This plate is the moving end of a small pneumatic slide. It ties two guide shafts and a piston rod together and carries the customer's tooling on its front.

Take the rod axis in the rear face as datum. Hardened shafts of 12.68 mm lie 41.275 mm to each side. Their bearings have only 0.02 mm of play, so one shaft must sit within a 0.03 mm zone of the other. They must be removable and unmarked. The rod is 7.9 mm in diameter, butts on the rear face and is tapped 10-32, 12 mm deep; its edge chamfer is 0.15 mm. It may sit up to 0.15 mm off centre and must not be forced.

Tooling: 5/16 in dowels at 23.8 mm each side and 9.525 above the axis, 5/16-18 screws the same distance below. Nothing may stand out of the front.

Shock along the rod reaches 4.3 kN, pushing or pulling. Room is 135 mm wide and 42 mm high. Yearly need: 1,500.

Shaft spacing decides the order of work. I bore both 12.7 H7 holes in a solid block of 6061-T6 flat bar, 119.5 × 32 × 23 mm, and only then slit the ends.

Each 1 mm slit runs from the end into the shaft hole. A 1/4-20 screw across it, 53.2 mm from the axis, closes the jaws. The upper jaw is drilled clear and the lower one tapped. This grips the shaft all round and leaves no mark.

A 10-32 screw holds the rod through a 5.2 mm hole, which gives 0.18 mm of float each way. Its head sinks into a counterbore 8 mm deep. The rear edge of the hole stays square, because the rod bears on just 24 mm². Tightened to 3.6 kN and hit with 4.3, that seat sees at most about 330 MPa, against roughly 360 for this alloy. A chamfer there would use up the margin.

The plate is anodised.

CAD program (CadQuery, mm):

```python
"""Tool plate. Origin on the rod's axis in the rear face; the tool face looks to -x."""

import cadquery as cq

CLAMP_THREAD = 6.35
TOOL_THREAD = 7.94
LEAD_IN = 0.4  # chamfer at the mouths of holes
EDGE = 0.3  # chamfer on outside edges
SHAFT_SPAN = 82.55
PLATE_W, PLATE_H, PLATE_T = 119.5, 32, 23
SHAFT_HOLE = 12.7
SLIT = 1
CLAMP_SPAN = 106.4
CLAMP_CLEAR, CLAMP_CBORE, CLAMP_CBORE_DEPTH = 6.8, 10.3, 8.5
TOOL_SPAN, TOOL_RISE = 47.6, 19.05  # dowel holes above, tapped holes below
DOWEL_HOLE = 7.94  # for 5/16 in dowel pins
ROD_CLEAR = 5.2  # the rod finds its own centre, within 0.18, before its screw is tightened
ROD_CBORE, ROD_CBORE_DEPTH = 9, 8  # in the tool face
SEAT_CHAMFER = 0.15  # at the mouth of the rod screw's hole, under the head only; the rod keeps 24 mm2 on the square rear edge


def chamfered_hole(part, plane, points, d, depth, lead_in=LEAD_IN):
    """A flat-bottomed hole with a 90 degree lead-in, at each of the plane's points."""
    return (
        part.copyWorkplane(cq.Workplane(plane))
        .pushPoints(points)
        .cskHole(d, d + 2 * lead_in, 90, depth)
    )


def pair(span, y=0):
    """Two points, span apart along the plane's x."""
    return [(-span / 2, y), (span / 2, y)]


rear = cq.Plane.named("YZ")
front = cq.Plane((-PLATE_T, 0, 0), (0, -1, 0), (-1, 0, 0))
rod_seat = cq.Plane((-PLATE_T + ROD_CBORE_DEPTH, 0, 0), (0, -1, 0), (-1, 0, 0))
top = cq.Plane((-PLATE_T / 2, 0, PLATE_H / 2), (1, 0, 0), (0, 0, 1))

plate = (
    cq.Workplane("XY")
    .box(PLATE_T, PLATE_W, PLATE_H)
    .translate((-PLATE_T / 2, 0, 0))
    .faces("|X")
    .edges()
    .chamfer(EDGE)
)
for face in (rear, front):
    plate = chamfered_hole(plate, face, pair(SHAFT_SPAN), SHAFT_HOLE, PLATE_T)
    # Tooling holes: two dowels above two screws
    plate = chamfered_hole(plate, face, pair(TOOL_SPAN, TOOL_RISE / 2), DOWEL_HOLE, PLATE_T)
    plate = chamfered_hole(plate, face, pair(TOOL_SPAN, -TOOL_RISE / 2), TOOL_THREAD, PLATE_T)

# Counterbored hole for the rod screw; its rear edge is left square as the rod's seat
plate = chamfered_hole(plate, front, [(0, 0)], ROD_CBORE, ROD_CBORE_DEPTH)
plate = chamfered_hole(plate, rod_seat, [(0, 0)], ROD_CLEAR, PLATE_T, SEAT_CHAMFER)

# Pinch clamps: a slit into each shaft hole, and a screw across it
clamps = [(0, -CLAMP_SPAN / 2), (0, CLAMP_SPAN / 2)]
plate = plate.copyWorkplane(cq.Workplane(top)).pushPoints(clamps).hole(CLAMP_THREAD, PLATE_H)
plate = plate.copyWorkplane(cq.Workplane(top)).pushPoints(clamps).hole(CLAMP_CLEAR, PLATE_H / 2)
plate = chamfered_hole(plate, top, clamps, CLAMP_CBORE, CLAMP_CBORE_DEPTH, EDGE)
slits = (
    cq.Workplane("YZ")
    .pushPoints(pair(PLATE_W))
    .rect(PLATE_W - SHAFT_SPAN, SLIT)
    .extrude(-PLATE_T)
)

result = plate.cut(slits)
```
